Needed 60,000 times a year, this plate is one of the two sides of a toy robot's upper arm, which swings at the shoulder and carries the forearm. Measured from the shoulder's post toward the elbow, 5 mm posts pass through it at 0, at 52 for the elbow's ram, at 180 for the elbow, and at 121 and 13 below the line for the lifting ram, which pushes with up to 25 N shared by both sides. Three cross ties with tabs 8 mm high and 2.5 thick join the sides at 24, 69 and 145 on the line, 2 mm covers along the lower and upper edges have slots for 14 mm tabs at 30 and 80 below and 78 and 130 above, and the column's back stands 12.5 mm behind the shoulder's post.

A straight beam with four pivots in one plane suits laser-cut MDF of 2.5 mm.

The beam is 23 mm deep with round ends. The 11.5 mm end radius lets it turn at the shoulder with 1 mm to spare before the column's back.

The lifting ram's post lies below the line, so a round lug of 9.5 mm radius hangs there. This keeps the hole almost out of the beam: 21.9 mm of depth remains above it. Suppose the elbow is held fast while the ram pushes with its full 25 N. The bending moment is 25 x 121 x 59 / 180 = 990 N mm, half of it in each side, and the stress 495 / (2.5 x 21.9² / 6) = 2.5 MPa.

Post holes are 5.25 mm, which gives the 5 mm posts 0.25 mm of play. The tie slots are 7.92 mm long and grip their tabs by length. The cover tabs are 2.25 mm long, so they end just 0.25 mm proud of the foam.

CAD program (CadQuery, mm):

```python
"""Upper side."""

import cadquery as cq

T = 2.5  # fibreboard, bought with its face printed
FOAM = 2
GRIP = 0.08  # a slot in fibreboard is this much shorter than its tab, and as much narrower at its waist
SLOT_PLAY = 0.2  # at its ends a slot passes the thickest board, which only has to crush the waist
PLAY = 0.25  # between plates that move past each other
LONG_TAB = 14
TAB_R = 1
POST_D = 5
POST_HOLE = POST_D + PLAY
UPPER_L, UPPER_R = 180, 11.5
LUG, LUG_R = (121, -13), 9.5
SADDLE = (52, 0)  # the elbow cylinder's post
UPPER_TIES = (24, 69, 145)
TIE_TAB = 8
BELLY_TABS = (30, 80)
SPINE_TABS = (78, 130)


def tabs(points, high, width):
    """Tabs that stand out by "high" from the plate's long edges, toward -y or +y."""
    middle = high / 2 - TAB_R
    return (
        cq.Workplane("XY")
        .pushPoints([(x, y + middle if y > 0 else y - middle) for x, y in points])
        .rect(width, high + 2 * TAB_R)
        .extrude(T)
        .edges("|Z")
        .fillet(TAB_R / 2)
    )


def slots(points, width):
    """Waisted slots for tabs, with their length along y. Their ends grip cut edge on cut edge, whatever the board's thickness."""
    y, end, waist = (width - GRIP) / 2, (T + SLOT_PLAY) / 2, (T - GRIP) / 2
    outline = [(end, -y), (waist, 0), (end, y), (-end, y), (-waist, 0), (-end, -y), (end, -y)]
    sketch = cq.Sketch().push(points).polygon(outline)
    return cq.Workplane("XY").placeSketch(sketch).extrude(T)


plate = (
    cq.Workplane("XY")
    .center(UPPER_L / 2, 0)
    .slot2D(UPPER_L + 2 * UPPER_R, 2 * UPPER_R)
    .extrude(T)
)
lug = cq.Workplane("XY").moveTo(*LUG).circle(LUG_R).extrude(T)
holes = (
    cq.Workplane("XY")
    .pushPoints([(0, 0), SADDLE, LUG, (UPPER_L, 0)])
    .circle(POST_HOLE / 2)
    .extrude(T)
)

result = (
    plate.union(lug)
    .union(tabs([(x, -UPPER_R) for x in BELLY_TABS], FOAM + PLAY, LONG_TAB))
    .union(tabs([(x, UPPER_R) for x in SPINE_TABS], FOAM + PLAY, LONG_TAB))
    .cut(slots([(x, 0) for x in UPPER_TIES], TIE_TAB))
    .cut(holes)
)
```
